- Holds the lower end of an M6 drive screw in a tree climbing robot. The screw turns in it and pushes and pulls on the frame through it.
- Datum: the frame's flat face, 19.05 mm wide. The screw's axis runs parallel to it, 8.18 mm away.
- Bearings: two ball bearings of 6 x 13 x 5 mm, with a 2 mm collar between their inner rings.
- Outside each bearing a 2 mm collar of 8 mm diameter and a 3 mm thick nut, 11.5 mm over its corners, turn with the screw.
- Four M3 bolts in the frame, ±6.5 mm across and ±14.5 mm along the screw from the block's middle.
- Other spacers on the frame begin 23 mm either way from the middle.
- Axial load: 150 N steady and 400 N peak, in both directions.
- Bark dust, no rain. Quantity: 50 a year.

The screw's thrust acts 8.18 mm above the frame, so the block needs a long foot against tipping. I mill it from 6061 bar in one piece: a housing 12 mm long on a foot 37 mm long and 2.7 mm thick.

At 400 N the tipping moment is 400 × 8.18 = 3,270 N mm. Over bolts 29 mm apart that is 113 N at one end. The foot bends where it meets the housing: 113 × 8.5 / 13 = 74 MPa, which 6061-T6 carries.

Each bearing sits in a 12.99 mm bore, 5.05 mm deep. The shoulder left between them is 1.9 mm wide, 0.1 mm less than the collar. Tightening the nuts therefore clamps the inner rings on the collar and never loads the balls. The price is 0.1 mm of axial play.

A 13.7 mm relief along the foot lets the bearings pass in and the nuts turn. It leaves 1.3 mm of metal beneath them.

The model, in CadQuery:

```python
"""Thrust block. The origin lies on the screw's axis, in the middle of the housing; z runs along the screw, and the foot meets the frame's face at y = 8.18."""

import cadquery as cq

BAR_W = 19.05
BAR_T = 3.18
M3_CLEAR = 3.4
EDGE = 0.3
BOLT_X = 6.5  # each side of the screw
PLATE_T = 3
STANDOFF, ARM_SPACER = 6, 12
ARM_Y = PLATE_T + STANDOFF
ARM_BACK = ARM_Y + BAR_T
BACK_Y = ARM_BACK + ARM_SPACER
NUT_AF = 10
SCREW_Y = BACK_Y - BAR_T - NUT_AF / 2
THRUST_Z, THRUST_BOLT_Z, THRUST_L, THRUST_FOOT_L, THRUST_FOOT_T = -11, 14.5, 12, 37, 2.7
THRUST_SHOULDER_D, THRUST_RELIEF_D = 11.4, 13.7
BEARING_W = 5
BEARING_SEAT_D = 12.99
SEAT_DEPTH = BEARING_W + 0.05  # the shoulder is 0.1 shorter than the collar, so the nuts can't load the balls
THRUST_HOLES = [(side * BOLT_X, THRUST_Z + way * THRUST_BOLT_Z) for side in (1, -1) for way in (1, -1)]


base = BACK_Y - SCREW_Y
foot = (
    cq.Workplane("XZ", origin=(0, base, 0))
    .rect(BAR_W, THRUST_FOOT_L)
    .pushPoints([(x, z - THRUST_Z) for x, z in THRUST_HOLES])
    .circle(M3_CLEAR / 2)
    .extrude(THRUST_FOOT_T)
)
# the bearings pass and the nuts turn in it
relief = cq.Workplane("XY").circle(THRUST_RELIEF_D / 2).extrude(THRUST_FOOT_L, both=True)

# K7 seats for two 686 bearings
housing = (
    cq.Workplane("XY")
    .box(BAR_W, 2 * base, THRUST_L)
    .faces(">Z")
    .workplane(origin=(0, 0, 0))
    .cboreHole(THRUST_SHOULDER_D, BEARING_SEAT_D, SEAT_DEPTH)
    .faces("<Z")
    .workplane(origin=(0, 0, 0))
    .cboreHole(THRUST_SHOULDER_D, BEARING_SEAT_D, SEAT_DEPTH)
    .faces("<Z or >Z")
    .edges("%CIRCLE")
    .chamfer(EDGE)
)

result = foot.cut(relief).union(housing)
```
